- Purpose: takes torque from a small pinion and passes it to the shaft stub it is pressed on, inside a servo.
- Heights in mm from the stub's shoulder, on which the wheel sits.
- Stub: 5.525 across its hardened, toothed lands, 2.25 long.
- Driving pinion: 10 teeth, module 0.4, 20°, shift +0.4, axis 9.0 away, teeth from −0.45 to 2.25.
- On the opposite side a 6.6 shaft stands 10.75 away, and another gear's face lies at −0.45. Neither may be touched.
- Stall torque 0.46 N m, reversing; greased.
- Backlash in this mesh about 0.03, as it is felt at the output.
- Quantity: 20,000 a year.

Centres of 9.0 mm at module 0.4 give 35 teeth. With a shift of −0.4 the wheel is 14.48 mm across and passes the shaft opposite with 0.2 mm to spare.

Tooth force is 0.46 N m / 7 mm = 66 N. A 2 mm face then bends at roughly 275 MPa with a form factor near 0.3, so the wheel is made of case-hardening steel. It is turned, hobbed, hardened, then ground in the bore, because hardening moves a press seat.

The bore is 5.5 mm, giving 0.025 mm of interference on the stub's lands. A 0.2 mm chamfer on the shoulder side leads it on and clears the corner. The sides are plain: at this size a thinned web would save little and weaken the seat. The teeth are cut 0.02 mm thin; the pinion's own 0.01 mm makes up the backlash.

CAD program (CadQuery, mm):

```python
"""Third wheel, drawn upside down: the chamfered side, which sits on the stub's shoulder, is at z = 2."""

import math
import cadquery as cq

SHIFT, PRESSURE_ANGLE, ROOT_ROUND = 0.4, 20, 0.5
THIRD_BACKLASH = 0.02
THIRD_WHEEL = (0.4, 35, -SHIFT, THIRD_BACKLASH)  # module, teeth, shift, backlash


def tip_d(gear):
    module, teeth, shift, _ = gear
    return module * (teeth + 2 + 2 * shift)


THIRD_SEAT_D = 5.5
THIRD_WHEEL_B = 2
SEAT_CHAMFER = 0.2


def polar(radius, angle):
    return (radius * math.cos(angle), radius * math.sin(angle))


def teeth_outline(gear):
    """Spur teeth with round roots, one of them on +x."""
    # each involute flank is drawn as one arc through three of its points
    m, z, shift, backlash = gear
    pressure = math.radians(PRESSURE_ANGLE)
    pitch_r, tip_r = m * z / 2, tip_d(gear) / 2
    base_r, root_r = pitch_r * math.cos(pressure), tip_r - 2.25 * m
    flank_r = max(base_r, root_r + ROOT_ROUND * m)
    middle_r = 0.6 * flank_r + 0.4 * tip_r
    thickness = m * (math.pi / 2 + 2 * shift * math.tan(pressure)) - backlash

    def half(r):
        roll = math.acos(base_r / r)
        return thickness / (2 * pitch_r) + math.tan(pressure) - pressure - math.tan(roll) + roll

    step = 2 * math.pi / z
    outline = cq.Workplane("XY").moveTo(*polar(flank_r, -half(flank_r)))
    for middle in (k * step for k in range(z)):
        outline = (
            outline
            .threePointArc(polar(middle_r, middle - half(middle_r)), polar(tip_r, middle - half(tip_r)))
            .threePointArc(polar(tip_r, middle), polar(tip_r, middle + half(tip_r)))
            .threePointArc(polar(middle_r, middle + half(middle_r)), polar(flank_r, middle + half(flank_r)))
            .threePointArc(polar(root_r, middle + step / 2), polar(flank_r, middle + step - half(flank_r)))
        )
    return outline.close()


gear = THIRD_WHEEL
width = THIRD_WHEEL_B
bore = THIRD_SEAT_D
edge = SEAT_CHAMFER

wheel = teeth_outline(gear).extrude(width).faces(">Z").workplane(origin=(0, 0, 0)).hole(bore)
wheel = wheel.faces(">Z").edges("%CIRCLE").filter(lambda e: math.isclose(e.radius(), bore / 2)).chamfer(edge)

result = wheel
```
